A launcher's throwing head swings left and right on two bearings, one above the other. This is the plate that holds the lower one and closes the nose of the column from below.

Datum: the swing axis, at the plate's top face. The bearing is a 625 (5 x 16 x 5), flush with that face; its inner ring and pin must turn free underneath. The column's acrylic sides have their inner faces 43 mm to the left and right, and begin 22 mm ahead of the axis. An acrylic bulkhead stands on the plate from 12 to 22 mm behind the axis. Two 3 mm dowels, 8 mm long, at 17 mm behind and 36 mm to each side, align it and through it the upper bearing.

A removable panel starts 44 mm behind the axis, with its top edge 10.5 mm down. The bearing takes 11 N of weight, and up to about 50 N sideways when the head's drive stalls. Dry hall, 300 a year.

What matters here is the position of the bearing relative to the dowels, since they line up the upper bearing. The seat and both dowel holes are therefore milled from above in one set-up, after the outline is laser-cut.

I choose 10 mm acrylic. It cements to the sides and the bulkhead, stays above the removable panel, and leaves 5 mm under a 5 mm deep bearing seat. A 12 mm hole goes on through, so the outer ring rests on a 2 mm shoulder while the inner ring and pin turn free.

The seat has 0.05 mm of play and a lead-in, because a press fit would craze acrylic. For the same reason the dowels sit loosely in 3.05 mm blind holes, 4.5 mm deep.

The plate is 86 mm wide and 64 mm long. It starts 2 mm behind the front edges of the sides and ends where the panel begins.

The model, in CadQuery:

```python
"""Nose floor. The swing axis stands at x = 202, y = 0, and the top face is z = 10; x runs backward."""

import cadquery as cq

PANEL = 5
PLATE = 10
LEAD = 0.5
SEAT_PLAY = 0.05
DOWEL_HOLE = 3.05
DOWEL_DEPTH = 4.5
COLUMN_X = 246
COLUMN_W = 96
COLUMN_IN = COLUMN_W / 2 - PANEL
MOUTH_X = 214
NOSE_X = 180
NOSE_DOWEL_Y = 36
PAN_X = 202
PAN_BEARING = (5, 16, 5)  # 625
SIDES = (-1, 1)

PAN_SHOULDER = 12
NOSE_DOWELS = [(MOUTH_X + PLATE / 2, s * NOSE_DOWEL_Y) for s in SIDES]  # through the bulkhead they line the two pan bearings up

floor = (
    cq.Workplane("XY", origin=(NOSE_X + 2, 0, 0))
    .box(COLUMN_X - NOSE_X - 2, 2 * COLUMN_IN, PLATE, centered=(False, True, False))
)

# Bearing seat with a lead-in, and a shoulder for the outer ring.
floor = (
    floor.faces(">Z")
    .workplane(origin=(PAN_X, 0, PLATE))
    .cboreHole(PAN_SHOULDER, PAN_BEARING[1] + SEAT_PLAY, PAN_BEARING[2])
    .faces(">Z")
    .edges("%CIRCLE")
    .chamfer(LEAD - SEAT_PLAY / 2)
)

floor = (
    floor.faces(">Z")
    .workplane(origin=(0, 0, PLATE))
    .pushPoints(NOSE_DOWELS)
    .hole(DOWEL_HOLE, DOWEL_DEPTH)
)

result = floor
```
